Under each rotor of a small quadcopter hangs a housing that is both landing leg and lamp holder. Datum: rotor axis at the arm's underside; x toward the craft's hinge, depths downward.

- Motor: 8.5 mm across, axis at x 13.2, rear end at depth 16.2. It is a press fit in a 10.6 mm sleeve, which ends at depth 3.5, and must not creep down. Its cooling air comes from above and must get out.
- Two 1.7 mm screws go up into bosses at x 0, 10.2 mm to each side.
- Lamp, shining down: axis at x -2.6; lens 9.6 mm across with an 11.6 mm flange, its lower face at depth 11.6; round board on top. Both have a flat on one side. A 7.2 mm tube above ends at depth 9.65.
- Ground at depth 27, reached by a 7 x 1.5 mm rubber pad at x 12.7.
- Wires pass beside the motor.
- Landing: 7.4 N on one pad.
- When folded, the next rotor axis is 28.1 mm away.
- Quantity: 400,000 a year.

The ground pushes at x 12.7, but the screws are at x 0. I therefore carry the leg's wall straight up to the arm, so that a landing presses the foot against it and does not pull on the screws.

The shape is a bowl under the rotor that flows into a leg round the motor, moulded in ABS with walls of about 1 mm. At most 13.6 mm in radius, the bowl clears its folded neighbour. Round the bare part of the motor there is at least 1.1 mm for air and wires, and two 3.7 mm holes in the underside let the air out. A rib ends 0.2 mm below the motor and stops it creeping down.

Lens and board drop into one seat from above, and a flat in that seat sets their angle. The screw wells open to the side, because the sloping wall would leave a feather edge there. A shallow recess locates the pad.

CAD program (CadQuery, mm):

```python
"""Foot. The origin lies on the ground under the arm's hinge; x runs outward to the rotor's axis at 48, and z up to the arm's underside at 27.
The brief's x is therefore 48 - x here, and its depth 27 - z."""

import math
import cadquery as cq

RIB = 1.0
FINE = 0.6  # degrees, bosses, ribs and bores
PLAY = 0.2  # under the motor, and at the light board's flat
CLEAR = 1.9
HEAD_ROOM = 3.7
WELL = 5.8  # takes a screw's head
SEAT = 1.4  # plastic under a screw's head
SEAM = 31  # height at which the arm's halves part
ARM = 48  # hinge to rotor
MODULE = 0.3
PINION_TEETH = 14
GEAR_TEETH = 74
MOTOR_U = ARM - MODULE * (PINION_TEETH + GEAR_TEETH) / 2
MOTOR_L = 20
MOTOR_Z = 30.8  # its front face
MOTOR_END = MOTOR_Z - MOTOR_L
ARM_HALF = 4
ARM_BOTTOM = SEAM - ARM_HALF
FOOT_SCREW_V = 10.2
FOOT_VENT_U, FOOT_VENT_V, FOOT_VENT = 41.4, 3.1, 3.8
PAD, PAD_H, PAD_U = 7, 1.5, MOTOR_U + 0.5
FOOT = [(ARM_BOTTOM, ARM, 13.6, 6.85, 2.5), (22, 47.9, 13.1, 6.75, 4), (17, 47.5, 11.8, 6.65, 7), (13, 45.6, 9.4, 6.55, 11), (9.5, 40.3, 7, 6.35, 18), (6, 36.6, 5.9, 5.85, 24), (1, 35.6, 4.9, 4.9, 30)]
FOOT_ROOM = [(ARM_BOTTOM + 1, ARM, 12.65, 5.85, 3.5), (22, 47.9, 12.05, 5.73, 5), (17.4, 47.5, 10.8, 5.64, 8), (13.8, 45.6, 8.5, 5.55, 12), (10.4, 40.3, 6, 5.4, 19), (6.55, 36.5, 4.9, 4.88, 25), (2.5, 35.7, 4.1, 4.1, 31)]
LENS_U = 50.6
LENS = 9.6
LENS_FLANGE = 11.6
LENS_Z = 15.4
LIGHT_T = 0.8
LIGHT_FLAT = 5.1
LIGHT_Z = LENS_Z + RIB


def lean(height, degrees):
    return abs(height) * math.tan(math.radians(degrees))


def between(rows, x):
    """The row at x, on curves through the rows that never overshoot them."""
    rates = [[(v - u) / (b[0] - a[0]) for u, v in zip(a, b)] for a, b in zip(rows, rows[1:])]
    slopes = [rates[0], *([2 * p * q / (p + q) if p * q > 0 else 0 for p, q in zip(a, b)] for a, b in zip(rates, rates[1:])), rates[-1]]
    k = min(max(sum(r[0] <= x for r in rows) - 1, 0), len(rows) - 2)
    h = rows[k + 1][0] - rows[k][0]
    t = (x - rows[k][0]) / h
    return [(1 + 2 * t) * (1 - t) ** 2 * a + t * (1 - t) ** 2 * h * p + t * t * (3 - 2 * t) * b + t * t * (t - 1) * h * q for a, b, p, q in zip(rows[k], rows[k + 1], slopes[k], slopes[k + 1])]


def block(x0, x1, y0, y1, z0, z1, draft=FINE):
    """A rib or window: its rectangle at z0, narrowing toward z1."""

    def ring(z, d):
        corners = [(x0 + d, y0 + d, z), (x1 - d, y0 + d, z), (x1 - d, y1 - d, z), (x0 + d, y1 - d, z)]
        return cq.Wire.makePolygon([cq.Vector(*p) for p in corners], close=True)

    return cq.Solid.makeLoft([ring(z0, 0), ring(z1, lean(z1 - z0, draft))], True)


def post(at, z0, z1, d, draft=FINE):
    """A boss or hole: d across at z0, narrowing toward z1; with a negative draft it widens."""
    return cq.Solid.makeCone(d / 2, d / 2 - lean(z1 - z0, draft), abs(z1 - z0), cq.Vector(*at, z0), cq.Vector(0, 0, z1 - z0))


def screw_well(at, outside, seat, top):
    """From below: room for a screw's head up to its seat, and the hole for its shank."""
    points = [(0, outside), (HEAD_ROOM / 2 + lean(seat - outside, FINE), outside), (HEAD_ROOM / 2, seat), (CLEAR / 2, seat), (CLEAR / 2, top), (0, top)]
    return cq.Workplane("XZ").polyline(points).close().revolve(360, (0, 0), (0, 1)).translate((*at, 0)).val()


def well_slot(at, top, grow=0):
    """It opens a screw's well to the side, where a sloping wall would leave only a feather edge."""
    (x, y), half = at, HEAD_ROOM / 2 + 0.1 + grow
    return block(x - half, x + half, *sorted((y, y + math.copysign(6, y))), top + grow, 5, -FINE)


def pear(z, centre, bowl, leg, blend):
    """A section of the foot: bowl and leg, with a hollow blend on each side."""
    apart = centre - MOTOR_U
    along = ((leg + blend) ** 2 - (bowl + blend) ** 2 + apart**2) / (2 * apart)
    hollow = cq.Vector(MOTOR_U + along, math.sqrt((leg + blend) ** 2 - along**2), z)
    a, b = (cq.Vector(u, 0, z) + (hollow - cq.Vector(u, 0, z)).normalized() * r for u, r in ((centre, bowl), (MOTOR_U, leg)))
    mid = hollow + ((a + b) * 0.5 - hollow).normalized() * blend
    over = lambda p: cq.Vector(p.x, -p.y, z)
    arcs = [(over(a), cq.Vector(centre + bowl, 0, z), a), (a, mid, b), (b, cq.Vector(MOTOR_U - leg, 0, z), over(b)), (over(b), over(mid), over(a))]
    return cq.Wire.assembleEdges([cq.Edge.makeThreePointArc(*arc) for arc in arcs])


def foot_body(rows):
    """The foot's outside (FOOT) or its room (FOOT_ROOM)."""
    return cq.Solid.makeLoft([pear(*between(rows[::-1], rows[0][0] + (rows[-1][0] - rows[0][0]) * k / 13)) for k in range(14)])


def foot_slots(grow=0):
    return [well_slot((ARM, side * FOOT_SCREW_V), FOOT[1][0], grow) for side in (1, -1)]


def light_key(z0, z1, grow=0):
    """What lies beyond the flat of the light board, the lens's flange and their seat."""
    return block(-8, -LIGHT_FLAT - grow, -5, 5, z0, z1, 0)


wells = [(ARM, side * FOOT_SCREW_V) for side in (1, -1)]
lens = (LENS_U, 0)

inside = [post(at, ARM_BOTTOM, 5, WELL, -FINE) for at in wells] + [post(lens, LIGHT_Z + LIGHT_T, 5, LENS_FLANGE + 2 * RIB, -FINE)]
inside += foot_slots(RIB)
inside.append(block(MOTOR_U + 2.4, MOTOR_U + 5, -RIB / 2, RIB / 2, MOTOR_END - PLAY, 2, -FINE))  # keeps the motor up in its sleeve
room = foot_body(FOOT_ROOM).cut(*inside)
foot = cq.Workplane(obj=foot_body(FOOT)).cut(cq.Workplane(obj=room))

screws = [screw_well(at, 5, ARM_BOTTOM - SEAT, ARM_BOTTOM) for at in wells]
foot = foot.cut(cq.Workplane().newObject(screws + foot_slots()))

seat = post((0, 0), LENS_Z, LIGHT_Z + LIGHT_T + 0.5, LENS_FLANGE + 0.15, -FINE).cut(light_key(LENS_Z, ARM_BOTTOM, PLAY))
foot = foot.cut(cq.Workplane().newObject([post(lens, LENS_Z, 2, LENS + 0.15, -FINE), seat.translate(cq.Vector(*lens, 0))]))

foot = foot.cut(cq.Workplane(obj=post((PAD_U, 0), PAD_H, 0, PAD + 0.2, -FINE)))

vents = [post((FOOT_VENT_U, side * FOOT_VENT_V), 2, ARM_BOTTOM, FOOT_VENT, FINE) for side in (1, -1)]
foot = foot.cut(cq.Workplane().newObject(vents))  # the motor's air leaves here

result = foot
```
